We need a hold-down for the battery of a small indoor vehicle. The pack is 246 mm long, 150 wide and 74 high, weighs 3.9 kg and has a soft sleeve. It stands on a flat seat; take the middle of its underside as datum, z up. A 6 mm foam pad, 70 by 140 mm, lies on top and should be squeezed to 4 mm. M4 screws come up from below through the seat at 20 mm either side of the middle lengthwise, and 91 mm either side across. A fitter can reach only their heads. End stops already hold the pack lengthwise. Allow for jolts of 3 g upward and sideways. Dry indoor air; 2,000 a year.

The hold-down must reach over the pack, press the pad by a set amount and offer threads that nobody can reach with a spanner.

A top-hat strip of 2 mm DC01 does this with four bends. Its legs are 152 mm apart inside, 1 mm clear of the pack on each side. The underside of its top is 78 mm above the seat, which is the pack's 74 mm plus the pad at 4 mm, so screwing the feet down sets the squeeze.

A 3 g jolt lifts with 115 N. Spread over a 152 mm span this gives 2.2 N m; a 70 by 2 mm section has 47 mm³, so the jolt alone gives 47 MPa. Sideways, the same force halfway up one leg gives at most 91 MPa.

The feet reach 100 mm from the middle and have 5.4 mm holes for M4 clinch nuts, which stay in place while the screws turn from below. The strip is laser cut, bent, tumbled to take the edges off beside the soft sleeve, and zinc plated.

CAD program (build123d, mm):

```python
"""Battery strap. x runs along the pack, z is up; the middle of the pack's underside lies at (-28, 0, 91)."""

import math
from functools import cache
from build123d import *

CHASSIS_Z = 85
CHASSIS_T = 4
FLOOR_Z = CHASSIS_Z + CHASSIS_T
SHEET = 2
BATTERY_X = -28
BATTERY_W = 150
BATTERY_H = 74
PAD_T = 6
BATTERY_Z = FLOOR_Z + SHEET
STRAP_TOP = BATTERY_Z + BATTERY_H + PAD_T * 2 / 3 + SHEET  # it squeezes the pad by a third
STRAP_W, STRAP_BOLT_X, STRAP_BOLT_Y = 70, 20, 91
CLINCH = {3: (4.2, 6.3, 1.5), 4: (5.4, 7.9, 2), 5: (6.4, 8.7, 2), 6: (8.7, 11, 4)}  # hardened self-clinching nuts, where the sheet is thinner than the screw: hole, body, height
X = Vector(1, 0, 0)
Z = Vector(0, 0, 1)
CUT = Mode.SUBTRACT


def across(x):
    return Plane.YZ.offset(x)


def rounded_path(corners, inset=0.0, closed=True):
    """Lines and arcs through corners (u, v, radius), moved to their left by inset."""
    spots, turns = [Vector(*c[:2]) for c in corners], []
    for k, spot in enumerate(spots):
        a, b = (spot - spots[k - 1]).normalized(), (spots[(k + 1) % len(spots)] - spot).normalized()
        if not closed and k in (0, len(spots) - 1):
            a = b = b if k == 0 else a
        turn = math.atan2(a.cross(b).Z, a.dot(b))
        left = Z.cross(a + b).normalized()
        spot = spot + left * (inset / math.cos(turn / 2))
        if len(corners[k]) < 3 or abs(turn) < 1e-9:
            turns.append([spot])
            continue
        r = max(corners[k][2] - math.copysign(1, turn) * inset, 0.5)
        run = r * abs(math.tan(turn / 2))
        turns.append([spot - a * run, spot + left * math.copysign(r / math.cos(turn / 2) - r, turn), spot + b * run])
    edges = []
    for k, points in enumerate(turns):
        if len(points) == 3:
            edges.append(Edge.make_three_point_arc(*points))
        if closed or k + 1 < len(turns):
            edges.append(Edge.make_line(points[-1], turns[(k + 1) % len(turns)][0]))
    return edges


def band(plane, corners, near, far):
    """Sketch: the strip between two distances to the left of an open path."""
    a, b = rounded_path(corners, near, False), rounded_path(corners, far, False)
    return plane * Face(Wire([*a, Edge.make_line(a[-1] @ 1, b[-1] @ 1), *b, Edge.make_line(b[0] @ 0, a[0] @ 0)]))


def folded(plane, points, t, r=None):
    """Sketch: the section of a sheet of thickness t that lies left of the points, bent with an inside radius of r, or else of t."""
    r = r or t
    turns = [(b[0] - a[0]) * (c[1] - b[1]) - (b[1] - a[1]) * (c[0] - b[0]) for a, b, c in zip(points, points[1:], points[2:])]
    return band(plane, [points[0], *((*p, r + t if turn > 0 else r) for p, turn in zip(points[1:], turns)), points[-1]], 0, t)


def bosses(places, way, d, length, draft=0.0, mode=Mode.ADD):
    """Feature: round bosses of diameter d at each place, which widen by their draft along way."""
    far = d / 2 + length * math.tan(math.radians(draft))
    planes = [Plane(tuple(p), z_dir=way) for p in places]
    add([Solid.make_cone(d / 2, far, length, p) if draft else Solid.make_cylinder(d / 2, length, p) for p in planes], mode=mode)


def holes(places, way, d, depth, draft=0.0):
    bosses(places, way, d, depth, draft, CUT)


def prism(sketch, way, length, mode=Mode.ADD):
    extrude(sketch, length, dir=way, mode=mode)


def at_z(z, points):
    return [(x, y, z) for x, y in points]


def grid(us, vs):
    return [(u, v) for u in us for v in vs]


def pair(half, middle=0):
    return (middle - half, middle + half)


STRAP_HOLES = grid(pair(STRAP_BOLT_X, BATTERY_X), pair(STRAP_BOLT_Y))


def hat(x, width, half, foot, low, high):
    """Feature: a top-hat strip that stands across the vehicle."""
    top = high - SHEET
    prism(folded(across(x - width / 2), [(-foot, low), (-half, low), (-half, top), (half, top), (half, low), (foot, low)], SHEET), X, width)


@cache
def make_battery_strap():
    with BuildPart() as strap:
        hat(BATTERY_X, STRAP_W, BATTERY_W / 2 + 1, 100, BATTERY_Z, STRAP_TOP)
        holes(at_z(BATTERY_Z, STRAP_HOLES), Z, CLINCH[4][0], SHEET)
    return strap.part


result = make_battery_strap()
```
